- Weatherproof skin for the left side of an outdoor dock, wrapping its front and rear corners.
- Datum: the roof shaft's axis, at the plane where six M4 mounting posts end. Positions are (behind, above) in mm.
- Posts: (-213, -20), (-267, -20), (-366, 100), (72, 195), (177, 177), (127, -85), on an aluminium frame.
- A 42 mm hub turns through the panel at the datum, inside a foam ring of 45 mm bore.
- A 22 mm emergency stop button sits at (-316, 115).
- Front and rear sheets meet the panel 119.5 mm inboard. The lower frame edge runs (-496, 177), (-293, -63), (-83, -63), (-30, -145), (137, -145), (339, 165); its sheets lie inside this line, 2.28 mm thick on the first straight and 3.04 mm on the rest. The top plate is at 232.
- A moving arm passes 13 mm outboard. The roof's rim passes 9.5 mm outboard at the upper rear, from 259 mm off the shaft's axis.
- Full sun and frost; 1,000 a year.

A skin this large, at a thousand a year, suits vacuum forming: one cheap tool, and ASA stands the sun. The panel is a shallow channel 3.5 mm thick, with a flat side and cut corners rounded at 70 mm, so the sheet does not thin sharply there. Its front and rear ends have 2 degrees of draft to leave the tool.

The router trims the edge to the frame's outline, 1 mm clear of the top plate and the lower frame edge, and 0.5 mm clear of the front and rear sheets.

Growth decides the screw holes. The outermost posts are 543 mm apart from front to rear, and ASA grows about 72 millionths per kelvin more than aluminium. Holes of 5.5 mm on M4 screws give 1.5 mm of play between them, enough for some 38 K.

The edge must allow as much. The panel is 372 mm high; with 0.3 mm free above and below, 22 K would use that up, and the sloping edges would wedge it sooner; in full sun it would then bow out toward the moving roof. So the trim leaves 1 mm along the top plate and the lower frame edge. The rear slope needs the most: it lies 345 mm from the middle of the outermost posts, and moves 0.94 mm in 38 K. Butyl tape 1.5 mm thick, pressed into the gap, fills it.

The shaft hole is 45 mm, which leaves 1.5 mm round the hub; the foam ring behind it does the sealing. The stop button gets its standard 22.3 mm hole.

CAD program (CadQuery, mm):

```python
"""Side panel left.

The origin is on the ground in the dock's middle: X runs to the right, Y to the rear, Z up. The brief's datum is at (-426.5, 63, 685).
"""

import math
import cadquery as cq

PANEL = 2.28
FRAME = 3.04
LEG_TOP = 622
HIP_REAR = (-20, LEG_TOP)
HAUNCH = (75, 475)
BODY_X, BODY_FRONT, BODY_REAR, BODY_TOP, SEAM_X = 430, -408, 402, 920, 307
FRONT_CUT, REAR_CUT, BODY_CORNER, SKIN = (95, 80), (95, 90), 70, 3.5
BROW, CHIN = (-433, 862), (-230, LEG_TOP)  # the front slope of the lower frame edge runs between these
BELLY_Z, BELLY_REAR, RUMP_Z = 540, 200, 850
UNDER_TOP = BODY_TOP - FRAME
STOP_AT, STOP_HOLE, SHAFT_HOLE = (-253, 800), 22.3, 45  # 22 mm control station
SIDE_HOLES = [(-150, 665), (-204, 665), (-303, 785), (135, 880), (240, 862), (190, 600)]
SIDE_HOLE = 5.5
EDGE_GAP = 1  # to the top plate and the lower frame edge, as the panel grows in the sun
PIVOT_Y = 63
PIVOT_Z = 685


def tan(degrees):
    return math.tan(math.radians(degrees))


def toward(a, b, distance):
    """The point so far from a on the way to b."""
    return tuple(u + (v - u) * distance / math.dist(a, b) for u, v in zip(a, b))


def at_height(a, b, z):
    return (a[0] + (b[0] - a[0]) * (z - a[1]) / (b[1] - a[1]), z)


def crossing(a, b, c, d):
    """The point where the line through a and b meets the line through c and d."""
    ux, uy, vx, vy = b[0] - a[0], b[1] - a[1], d[0] - c[0], d[1] - c[1]
    s = ((c[0] - a[0]) * vy - (c[1] - a[1]) * vx) / (ux * vy - uy * vx)
    return (a[0] + ux * s, a[1] + uy * s)


def shifted(points, by):
    """A line of straights, each moved to its left; by has one distance for each straight."""
    lines = []
    for a, b, d in zip(points, points[1:], by):
        length = math.dist(a, b)
        dx, dy = -(b[1] - a[1]) * d / length, (b[0] - a[0]) * d / length
        lines.append(((a[0] + dx, a[1] + dy), (b[0] + dx, b[1] + dy)))
    corners = [crossing(*p, *q) for p, q in zip(lines, lines[1:])]
    return [lines[0][0], *corners, lines[-1][1]]


FRONT_LEAN = math.degrees(math.atan2(BODY_FRONT - BROW[0], BODY_TOP - BROW[1]))
SIDE_OUTLINE = shifted(
    [
        toward(BROW, CHIN, -12),
        CHIN,
        HIP_REAR,
        at_height(HIP_REAR, HAUNCH, BELLY_Z),
        (BELLY_REAR, BELLY_Z),
        toward((BODY_REAR, RUMP_Z), (BELLY_REAR, BELLY_Z), -12),
    ],
    [PANEL + EDGE_GAP, *[FRAME + EDGE_GAP] * 4],
)
SIDE_OUTLINE += [(SIDE_OUTLINE[-1][0], UNDER_TOP - EDGE_GAP), (SIDE_OUTLINE[0][0], UNDER_TOP - EDGE_GAP)]


def end_form(end, cut, lean, inset):
    """A long prism with the body's side, one cut corner and one end, which leans in; inset moves its skin in."""
    s = math.copysign(1, end)
    middle = (0, end + s * SEAM_X * tan(2))  # the ends have 2 degrees of draft from the seams
    side = (-BODY_X, end - s * cut[1])
    corner = crossing(middle, (-SEAM_X, end), side, (cut[0] - BODY_X, end))
    points = [middle, corner, side, (-BODY_X, -s * 800), (0, -s * 800)]
    angle = math.radians(lean)
    plane = cq.Plane(origin=(0, 0, BODY_TOP), xDir=(1, 0, 0), normal=(0, math.sin(angle), math.cos(angle)))
    return (
        cq.Workplane(plane)
        .polyline([(x, y * math.cos(angle)) for x, y in points])
        .close()
        .offset2D(-BODY_CORNER)
        .offset2D(BODY_CORNER - inset)
        .extrude(800, both=True)
    )


def side_form(inset=0):
    front = end_form(BODY_FRONT, FRONT_CUT, FRONT_LEAN, inset)
    return front.intersect(end_form(BODY_REAR, REAR_CUT, 0, inset))


def side_profile():
    profile = cq.Workplane("YZ", origin=(-SEAM_X, 0, 0)).polyline(SIDE_OUTLINE).close().extrude(-BODY_X)
    for point, radius in zip(SIDE_OUTLINE[2:5], [10, 6, 6]):
        middle = (-SEAM_X - BODY_X / 2, *point)
        profile = profile.edges(cq.selectors.NearestToPointSelector(middle)).fillet(radius)
    return profile


def holes(points, d, depth=12):
    return cq.Workplane("YZ", origin=(-BODY_X, 0, 0)).pushPoints(points).circle(d / 2).extrude(depth, both=True)


result = (
    side_form()
    .cut(side_form(SKIN))
    .intersect(side_profile())
    .cut(holes(SIDE_HOLES, SIDE_HOLE))
    .cut(holes([(PIVOT_Y, PIVOT_Z)], SHAFT_HOLE))
    .cut(holes([STOP_AT], STOP_HOLE))
)
```
